Two bearers run lengthwise under the alternator of a generator set. Their tail ends need a beam across the base.

Positions are from the base's tail end (x), the shaft line (y) and the base's underside (z), in mm. The beam joins the webs of the two side channels, whose inner faces are at y = ±1,020. The bearers are downward-open channels 180 wide with 8 mm legs. They are centred on y = ±390, begin at x = 250, and their legs stand at z = 200. A thin floor sheet has its top at z = 43; it can carry nothing. Liquid spilt on this floor must be able to run past the beam lengthwise. There is room from x = 80 to 515.

The worst load comes from a short circuit at the alternator's terminals, when the machine twists on its mounts: to be safe, take 10 kN down at both bearers at once. All neighbours are mild steel. One per set, 60 a year.

The beam has to fill the height between floor sheet and bearers, 157 mm, and span 2,040 mm without help from the floor. I fold it from 8 mm S235 plate as a channel that opens downward, and weld its ends to the webs. Laser and brake need no special tool at 60 a year.

Its flat top faces the bearers, whose legs cross both of the beam's own legs. At 200 mm wide, with rounded edges, it supports the bearers from x = 268 to 432.

With 10 kN at 630 mm from each web, and the ends taken as hinged, the moment is 6.3 kN m. On a section modulus of about 97,000 mm³ that gives 65 N/mm², well under the yield of 235.

For spilt liquid, each leg has two half-round openings of 25 mm radius in its lower edge. They lie 120 mm from the webs, where the same load bends the beam with only 1.2 kN m.

The part in CadQuery (millimetres):

```python
"""Tail cross member. Its origin is at x = 350, y = 0, z = 43 in the base."""

import cadquery as cq

BASE_W = 2200
CHANNEL_FLANGE = 80
WEB_Y = BASE_W / 2 - CHANNEL_FLANGE
FLOOR_T = 3
FLOOR_Z = 40
FLOOR_TOP = FLOOR_Z + FLOOR_T
CROSS_T, CROSS_TOP = 8, 200
TAIL_CROSS_W = 200
SIDES = (-1, 1)

width = TAIL_CROSS_W
height = CROSS_TOP - FLOOR_TOP
bend_r = 1.25 * CROSS_T  # inside the bend


def arch(w, h, r):
    """A bar along Y, standing on z = 0, with its top edges rounded."""
    return (
        cq.Workplane("XY")
        .box(w, 2 * WEB_Y, h, centered=(True, True, False))
        .edges("|Y and >Z")
        .fillet(r)
    )


# a channel that opens downward
channel = arch(width, height, bend_r + CROSS_T).cut(
    arch(width - 2 * CROSS_T, height - CROSS_T, bend_r)
)

drains = (
    cq.Workplane("YZ")
    .pushPoints([(s * (WEB_Y - 120), 0) for s in SIDES])
    .circle(50 / 2)
    .extrude(width, both=True)
)

result = channel.cut(drains)  # what is spilt runs through
```
